- Closes the bottom and lower ends of a tracked robot's hull and carries the gear inside. Datum: ground below the hull's centre, x forward, z up, mm.
- Side plates: 8 thick, centred on y ±181, lower edge z 83, ends x ±384.3 up to z 160, lower corners cut off 44 × 44. M4 threads in the lower edge every 100 from x −300 to 300.
- End plates: outer faces x ±385, from z 136 up. M8 threads at z 147, y ±105 in front and ±75 behind.
- Gear held from below, M4: (−108 and −12, ±30), (125, −96 and −44), (75 and 145, 80), (190 and 310, ±112). M5: (−279 and −231, ±52).
- Loads: 8.6 kg battery at x 250; two springs at x −255 push 500 N each, mostly rearward.
- Scrapes over stair edges, in rain.
- 60 a year.

The floor has to follow the side plates round their cut corners and still reach the end plates. One sheet does that with four 45° bends and no seam across the belly. I laser-cut it from 3 mm 5052-H32 and bend it to a 5 mm inside radius. That is 1.7 times the thickness, which this alloy takes well and 6061-T6 might not.

The inner face lies at z 83 under the side plates, so the belly is at 80. The sloped ends slide up a stair edge where a square corner would butt against it. Above the slopes the sheet stands upright to z 158 and overlaps the end plates by 22 mm, so the M8 bolts at z 147 pass through both.

The sheet is 376 mm wide, 3 mm past each side plate, which leaves a ledge for sealant. All holes are plain clearance holes, 4.5, 5.5 and 9 mm, cut with the outline. The threads are in the thicker neighbours.

The part in build123d (millimetres):

```python
"""Hull floor."""

import math
from build123d import *

CLEAR = {2: 2.4, 2.5: 2.9, 3: 3.4, 4: 4.5, 5: 5.5, 6: 6.6, 8: 9}  # ISO 273, medium


def grid(us, vs):
    return [(u, v) for u in us for v in vs]


def both(size, middle=0):
    return (middle - size, middle + size)


def about(centres, spots):
    return [(a + u, b + v) for a, b in centres for u, v in spots]


HULL_X = 385
HULL_Y = 185
CLEARANCE = 80
FLOOR_T = 3
FLOOR_BEND = 5
SIDE_T = 8
FLOOR_Z = CLEARANCE + FLOOR_T
KNEE, LIP_Z, END_Z = 44, 158, 136
FLOOR_SCREWS = grid(range(-300, 301, 100), both(HULL_Y - SIDE_T / 2))
BUMPER_Z = (END_Z + LIP_Z) / 2
BUMPER_BOLTS = grid(both(105), [BUMPER_Z])
REAR_EYES = grid(both(75), (BUMPER_Z, 188))
STAY_FOOT = (-255, 95)
STAY_Y = 34
STAY_FOOT_SCREWS = grid(both(24), [10])
BATTERY_X, BATTERY = 250, (156, 200, 100)
CHOCK_SCREWS = grid(both(60), [12])
TRACTION_AT = (-60, 0)
TRACTION_SCREWS = grid(both(48), both(30))
CONTACTOR_AT, CONTACTOR_SCREWS, FUSE_AT, FUSE_SCREWS = (125, -70), grid([0], both(26)), (110, 80), grid(both(35), [0])
TOP = (0, 0, 1)
BOTTOM = (0, 0, -1)
FRONT = (1, 0, 0)
BACK = (-1, 0, 0)
LEFT = (0, 1, 0)
CUT = Mode.SUBTRACT


def at(face, level, spot=(0, 0)):
    """A place on the face that looks that way, z pointing out; spot: the other two coordinates."""
    origin = list(spot)
    origin.insert([abs(c) for c in face].index(1), level)
    return Location(Plane(tuple(origin), x_dir=LEFT if face[0] else FRONT, z_dir=face))


def on(face, level, spots=((0, 0),)):
    return [at(face, level, spot) for spot in spots]


def outline(corners):
    """A sketch through corners (u, v) or (u, v, radius)."""
    points, turns = [Vector(*c[:2]) for c in corners], []
    for k, (point, corner) in enumerate(zip(points, corners)):
        a, b = (points[k - 1] - point).normalized(), (points[(k + 1) % len(points)] - point).normalized()
        radius, half = corner[2] if len(corner) > 2 else 0, math.radians(a.get_angle(b)) / 2
        leg = radius / math.tan(half)
        crown = point + (a + b).normalized() * (radius / math.sin(half) - radius) if radius else None
        turns.append((point + a * leg, crown, point + b * leg))
    edges = []
    for k, (start, crown, end) in enumerate(turns):
        if (start - turns[k - 1][2]).length > 1e-6:
            edges.append(Edge.make_line(turns[k - 1][2], start))
        if crown is not None:
            edges.append(Edge.make_three_point_arc(start, crown, end))
    return Face(Wire(edges))


def oblong(us, vs, radius=0):
    return [(us[0], vs[0], radius), (us[1], vs[0], radius), (us[1], vs[1], radius), (us[0], vs[1], radius)]


def symmetric(half):
    """Corners, followed by their mirror image in u."""
    return half + [(-c[0], *c[1:]) for c in reversed(half) if c[0]]


def prism(axis, span, corners, mode=Mode.ADD):
    """Extrudes an outline along "x", "y" or "z" over span."""
    low, high = sorted(span)
    plane, way = {"x": (Plane.YZ.offset(low), FRONT), "y": (Plane.XZ.offset(-low), LEFT), "z": (Plane.XY.offset(low), TOP)}[axis]
    extrude(plane * outline(corners), high - low, dir=way, mode=mode)


def spun(places, corners, mode=Mode.ADD):
    """Revolves an outline (radius, height) about each place's z."""
    with BuildPart() as tool:
        revolve(Plane.XZ * outline(corners), Axis.Z)
    with Locations(*places):
        add(tool.part, mode=mode)


def drill(places, d, depth):
    spun(places, oblong((0, d / 2), (-depth, 0)), CUT)


def folded(line, t, radius):
    """The section of a bent sheet: line is one face, and the metal lies to its left."""
    points, near, far = [Vector(*p) for p in line], [], []
    for k, point in enumerate(points):
        a = (point - points[k - 1] if k else points[1] - point).normalized()
        b = (points[k + 1] - point).normalized() if k + 1 < len(points) else a
        other, turn = point + Vector(-a.Y - b.Y, a.X + b.X) * (t / (1 + a.dot(b))), a.cross(b).Z
        radii = (0, 0) if abs(turn) < 1e-9 else (radius + t, radius) if turn > 0 else (radius, radius + t)
        near.append((point.X, point.Y, radii[0]))
        far.append((other.X, other.Y, radii[1]))
    return near + far[::-1]


FLOOR_LINE = symmetric([(HULL_X, LIP_Z), (HULL_X, FLOOR_Z + KNEE), (HULL_X - KNEE, FLOOR_Z)])
CHOCK_SPOTS = [(BATTERY_X + x, side * (BATTERY[1] / 2 + y)) for x, y in CHOCK_SCREWS for side in (-1, 1)]
UNIT_SPOTS = about([TRACTION_AT], TRACTION_SCREWS) + about([CONTACTOR_AT], CONTACTOR_SCREWS) + about([FUSE_AT], FUSE_SCREWS)
STAY_FOOT_SPOTS = [(STAY_FOOT[0] + x, side * (STAY_Y + 8 + y)) for x, y in STAY_FOOT_SCREWS for side in (-1, 1)]

with BuildPart() as part:
    prism("y", both(HULL_Y + 3), folded(FLOOR_LINE, FLOOR_T, FLOOR_BEND))
    drill(on(BOTTOM, CLEARANCE, FLOOR_SCREWS + UNIT_SPOTS + CHOCK_SPOTS), CLEAR[4], FLOOR_T)
    drill(on(BOTTOM, CLEARANCE, STAY_FOOT_SPOTS), CLEAR[5], FLOOR_T)
    drill(on(FRONT, HULL_X + FLOOR_T, BUMPER_BOLTS) + on(BACK, -HULL_X - FLOOR_T, [spot for spot in REAR_EYES if spot[1] < LIP_Z]), CLEAR[8], FLOOR_T)

result = part.part
```
